- Spindle of a drone motor; it turns at up to 23,000 rpm.
- Datum: top of the arm, z up along the axis.
- Bearings: two, 3 mm bore, 4.3 mm over the inner ring, filling z 0 to 3 and z 8.1 to 11.1.
- Rotor hub: 2.97 mm bore from z 11.6 to 15.5. It must stay fixed to the shaft, and drives the propeller itself.
- Propeller: hub top at z 17.1, clamped by an M3 lock nut 3 mm high.
- Below z 0: a 7 mm hole through the arm, 2.5 mm deep, which the shaft and whatever holds it must not leave.
- Load: 5 N of upward pull from the nut.
- End play 0.02 to 0.1 mm. The rotor must go in and out by hand, against its magnets, without pressing through the bearings' balls.
- 12,000 a year, outdoors.

Going in by hand rules out a press fit in the bearings. The journal is therefore ground to 2.99 mm, 0.01 under the bearings' bore, while the part in the rotor hub is 3.00 mm and presses into its 2.97 mm bore. The material is stainless 420, turned, then hardened so that the journal resists wear.

A collar, 4.2 mm across and 0.5 mm thick, fills the gap between upper bearing and hub. It stops the hub when it is pressed on, and takes downward pushes on the inner ring.

Upward pull leaves at the bottom, through a clip in a 2.3 mm groove and a shim under the lower bearing. From collar to the groove's lower flank is 12.25 mm. Less 11.1 for the bearings, 0.5 for the shim and 0.6 for the clip, 0.05 mm of play is left, and the shim is picked to suit. At the groove 5 N gives 1.2 MPa. The shaft ends at z -2, inside the arm, and has 4.1 mm of M3 thread on top.

The part in build123d (millimetres):

```python
"""Motor shaft. Its collar stops it in the rotor hub and rests on the upper bearing; the thread is M3."""

from build123d import *

LEAD_IN = 0.3
SEAT_Z = 14.3
DISH_Z = 11.6
BEARING = (3, 7, 3)
SHIM = (4.2, 0.5)
COLUMN_H = DISH_Z - SHIM[1]
SHAFT_D = 3
SHAFT_FOOT = -2
CLIP_D = 2.3
CLIP_GROOVE = 0.65
JOURNAL_D = BEARING[0] - 0.01  # ground to between 2.984 and 2.990, a slip fit in the 683 bearings, so that no force passes through their balls as the rotor goes in
NUT_H = 3
THREAD_PITCH = 0.5
HUB_H = 2.8
HUB_TOP = SEAT_Z + HUB_H
SHAFT_TOP = HUB_TOP + NUT_H + THREAD_PITCH


def outline(points, mode=Mode.ADD):
    """A polygon through the points, whichever way round they run."""
    area = sum(a[0] * b[1] - b[0] * a[1] for a, b in zip(points, [*points[1:], points[0]]))
    return Polygon(*(points if area > 0 else points[::-1]), align=None, mode=mode)


def turned(profile):
    """A solid of revolution about z from (radius, z) points."""
    with BuildPart(mode=Mode.PRIVATE) as part:
        with BuildSketch(Plane.XZ):
            outline(profile)
        revolve(axis=Axis.Z)
    return part.part


GROOVE_Z = -SHIM[1] - CLIP_GROOVE

r, journal, collar = SHAFT_D / 2, JOURNAL_D / 2, SHIM[0] / 2
with BuildPart() as part:
    add(turned([(0, SHAFT_FOOT), (journal - LEAD_IN, SHAFT_FOOT), (journal, SHAFT_FOOT + LEAD_IN), (journal, GROOVE_Z), (CLIP_D / 2, GROOVE_Z), (CLIP_D / 2, -SHIM[1]), (journal, -SHIM[1]), (journal, COLUMN_H),
                (collar, COLUMN_H), (collar, DISH_Z), (r, DISH_Z), (r, SHAFT_TOP - LEAD_IN), (r - LEAD_IN, SHAFT_TOP), (0, SHAFT_TOP)]))

result = part.part
```
